Rain must not enter a wall plug where its cable leaves. Between the plug's neck and the cable grip there is room for one seal. z runs outward from the end face of the neck.

- Cable sheath: 12.5 mm across
- Neck: end face from 26.2 mm to about 30 mm across
- Slotted grip ring round the cable, pushed toward the neck by a nut: with the nut tight, its flat face, 29.6 mm across, stands at z 1.6, and its bore narrows from 19.4 mm there to 17.4 mm at z 9
- The nut's thread leaves 30.4 mm across
- The seal slides on from the cable's free end and can be reused after rewiring
- Outdoors, up to 40 °C in the air, IP44
- 20,000 a year

Water has two ways in: along the sheath, and between neck and nut. One flanged sleeve closes both, so no second ring can be forgotten when the plug is rewired. EPDM stands weather, and compression moulding suits so simple a ring.

The flange is 29.6 mm across, which passes the nut's thread, and 2 mm thick. The tightened grip ring leaves it 1.6 mm, so it is squeezed by 20 % on the neck's face.

The sleeve reaches to z 8. Its 11.9 mm bore is 0.3 mm a side smaller than the sheath, enough to hold while still sliding on. Outside it measures 18.8 mm. The grip ring's bore has narrowed to about 17.7 mm at the sleeve's end, so the ring presses the rubber inward as the nut closes it. A rounded outer edge at its end helps the sleeve enter.

CAD program (build123d, mm):

```python
"""Gland seal. The neck's end face lies at z = -76, and outward is toward -z."""

from build123d import *

CABLE_D = 12.5
SEAL_BORE = CABLE_D / 2 - 0.3  # radius of the bore, which seals on the sheath
NECK_Z = -76
GLAND_SEAL_Z = -84


def turned(profile, *rounds):
    """A body about z from (r, z) corners; rounds are (corner number, radius)."""
    with BuildPart() as body:
        with BuildSketch(Plane.XZ) as section:
            Polygon(*profile, align=None)
            for corner, radius in rounds:
                fillet(section.vertices().sort_by_distance((*profile[corner], 0))[0], radius)
        revolve(axis=Axis.Z)
    return body.part


result = turned([(SEAL_BORE, NECK_Z), (14.8, NECK_Z), (14.8, NECK_Z - 2), (9.4, NECK_Z - 2), (9.4, GLAND_SEAL_Z), (SEAL_BORE, GLAND_SEAL_Z)], (3, 0.5), (4, 0.5))
```
